The top of a fixed pedestal in a floor pit carries a turntable's slewing ring and, beside it, the gearmotor that turns it. Dimensions run from the table's axis.

- Below: a welded drum, radius 360 to 370 mm.
- Above: the ring's fixed inner race, bore 760 mm, 24 M16 bolts on an 800 mm circle. It must be centred and lie flat.
- The toothed outer race turns from radius 426 mm outward, 6 mm above the seat.
- Gearmotor: 45 kg, hangs below with its shaft 558 mm from the axis. Pilot 120 mm across and 6 mm high; M12 threads at 518 and 638 mm, 95 mm to each side. Its face is 170 x 230 mm, from 493 to 663 mm.
- Loads: 43 kN down, 19 kN m tipping, 6.4 kN at the teeth, double when starting.
- Wet pit; 50 a year.

Ring and gearmotor must keep their centre distance, so one plate carries both: a ring of 345 to 440 mm radius with an ear 250 mm wide that reaches out to 678 mm. It is laser-cut S235, welded to the drum, and only then drilled, faced and bored, because welding would pull a finished seat out of flat.

Facing leaves a spigot 3 mm high and 759.8 mm across, which centres the 760 mm race. The plate is 22 mm thick outside it, so the M16 threads are 1.4 diameters long. Tipping adds 4 x 19 kN m / (24 x 0.8 m) = 4 kN to the worst bolt, which is little for M16.

The gearmotor's pilot sits in a 120.2 mm bore between four 13.5 mm holes. The ear rises no higher than the seat and so passes under the turning race. For facing, the pedestal is clamped by its base plate. Fixture screws between the ring's bolts would need plain holes in the seat itself, and each screw's head or nut would stand on the face that is being cut.

The model, in build123d:

```python
"""Base flange."""

from math import cos, radians, sin
from build123d import *

SPIGOT_H, SPIGOT_PLAY = 3, 0.1  # the slewing ring's seat is faced, which leaves a spigot to centre it
MODULE = 6
RING_TEETH = 160
PINION_TEETH = 26
RACE_R = 425
RING_BORE_R = 380
RING_PCD = (800, 900)
RING_BOLTS = 24
PINION_X = MODULE * (RING_TEETH + PINION_TEETH) / 2
BASE_FLANGE_T = 22
DRUM_R = 360
WORM_BOLTS, WORM_PILOT = [(x, y) for x in (-40, 80) for y in (-95, 95)], 120
CLEAR = {3: 3.4, 4: 4.5, 5: 5.5, 6: 6.6, 8: 9, 10: 11, 12: 13.5, 16: 17.5, 20: 22}  # ISO 273 medium
CUT = Mode.SUBTRACT


def circle_of(diameter, count, start=0):
    """The points of a bolt circle."""
    return [(diameter / 2 * cos(a), diameter / 2 * sin(a)) for a in (radians(start + k * 360 / count) for k in range(count))]


def outline(points, plane=Plane.XZ):
    """A closed outline; on the XZ plane its points are (radius, height)."""
    with BuildSketch(plane) as sketch:
        with BuildLine():
            Polyline(*points, close=True)
        make_face()
    return sketch.sketch


def about(middle, points):
    return [(middle[0] + x, middle[1] + y) for x, y in points]


RING_HOLES = [circle_of(pcd, RING_BOLTS) for pcd in RING_PCD]
BASE_SPIGOT = RING_BORE_R - SPIGOT_PLAY
FLANGE_R, MOTOR_EAR = RACE_R + 15, (PINION_X - 50, 340, 250)  # the ear carries the gearmotor: middle, length, width


def base_flange_outline(pilot):
    with BuildSketch() as sketch:
        Circle(FLANGE_R)
        with Locations((MOTOR_EAR[0], 0)):
            RectangleRounded(*MOTOR_EAR[1:], 20)
        Circle(DRUM_R - 15, mode=CUT)
        with Locations((PINION_X, 0)):
            Circle(pilot / 2, mode=CUT)
    return sketch.sketch


inside, top = DRUM_R - 15, BASE_FLANGE_T + SPIGOT_H
with BuildPart() as part:
    extrude(base_flange_outline(WORM_PILOT + 2 * SPIGOT_PLAY), BASE_FLANGE_T)
    revolve(outline([(inside, BASE_FLANGE_T), (BASE_SPIGOT, BASE_FLANGE_T), (BASE_SPIGOT, top - 0.5), (BASE_SPIGOT - 0.5, top), (inside, top)]), Axis.Z)
    with Locations(*RING_HOLES[0]):
        Hole(8)  # M16
    with Locations(*about((PINION_X, 0), WORM_BOLTS)):
        Hole(CLEAR[12] / 2)

result = part.part
```
